- Air reaches a cylinder's closed end from a hole beside it. This seal surrounds both and leaves the way between them open.
- Datum: cylinder centre; the mouth is 23 mm across.
- Air hole: a slanting drilling that opens as an oval about 4.6 x 3 mm, 12 mm inward and 7.5 mm up. On the mirrored cylinder it is a 2.8 mm round hole, 10.7 mm inward and 8 mm up. One shape should serve both.
- Limits: the body's side 14 mm outward; a cover screw's 2.9 mm hole 11.5 mm outward and 10 mm down; another air line's half begins 18 mm inward.
- Pocket: 0.9 mm deep, cut to suit the seal, metal faces closing fully.
- 8 bar air with some oil, 5 to 50 °C; 1,000 a year, two per product.

The oval hole decides the shape. A bay 6 mm wide, running from the cylinder to a round end at the hole, clears its 4.6 mm length. The mirrored cylinder's 2.8 mm hole also falls inside the bay, so one piece turned over fits both.

Cylinder and bay form one keyhole opening, and the air crosses inside it. The band round it is 1.7 mm wide. That leaves 0.8 mm of metal toward the body's side and 0.6 mm toward the screw hole. At the bay's end the band stops 1.3 mm short of the middle, so metal stands between the two air lines.

NBR stands oily air. The flat outline is cut from 1.2 mm sheet on a steel-rule die; in the 0.9 mm pocket it is squeezed by a quarter.

CAD program (CadQuery, mm):

```python
"""End gasket. For the far cylinder, whose centre lies at y = 18, z = 15; inward is -Y, up is +Z. Turned over, it fits the near one."""

import math
import cadquery as cq

BORE, BORE_Y, BORE_Z = 22, 18, 15  # cylinders
BORE_LEAD = 0.5  # 30 degree lead-in for the seals
GASKET_T = 1.2
GASKET_BAND, GASKET_BLEND = 1.7, 2
SLANT_Y = 6
SLANT_Z = 22.5
DUCT_WIDTH = 6  # bay in each end gasket, from the outlet to the cylinder


def air_openings(thickness, margin=0):
    """The bore and its duct, widened by the margin, centred on x = 0."""
    dy, dz = BORE_Y - SLANT_Y, BORE_Z - SLANT_Z
    width = DUCT_WIDTH + 2 * margin
    bore = (
        cq.Workplane("YZ")
        .pushPoints([(BORE_Y, BORE_Z)])
        .circle(BORE / 2 + BORE_LEAD + margin)
        .extrude(thickness / 2, both=True)
    )
    duct = (
        cq.Workplane("YZ")
        .pushPoints([((SLANT_Y + BORE_Y) / 2, (SLANT_Z + BORE_Z) / 2)])
        .slot2D(math.hypot(dy, dz) + width, width, math.degrees(math.atan2(dz, dy)))
        .extrude(thickness / 2, both=True)
    )
    return bore.union(duct)


def where_they_meet(edge):
    """Whether an edge lies on the band round the bore, on the duct's side."""
    c = edge.Center()
    radius = BORE / 2 + BORE_LEAD + GASKET_BAND
    return c.y < BORE_Y and abs(math.hypot(c.y - BORE_Y, c.z - BORE_Z) - radius) < 0.01


# An even band round the openings, blended where they meet
sheet = (
    air_openings(GASKET_T, GASKET_BAND)
    .edges("|X")
    .filter(where_they_meet)
    .fillet(GASKET_BLEND)
)

result = sheet.cut(air_openings(2 * GASKET_T))
```
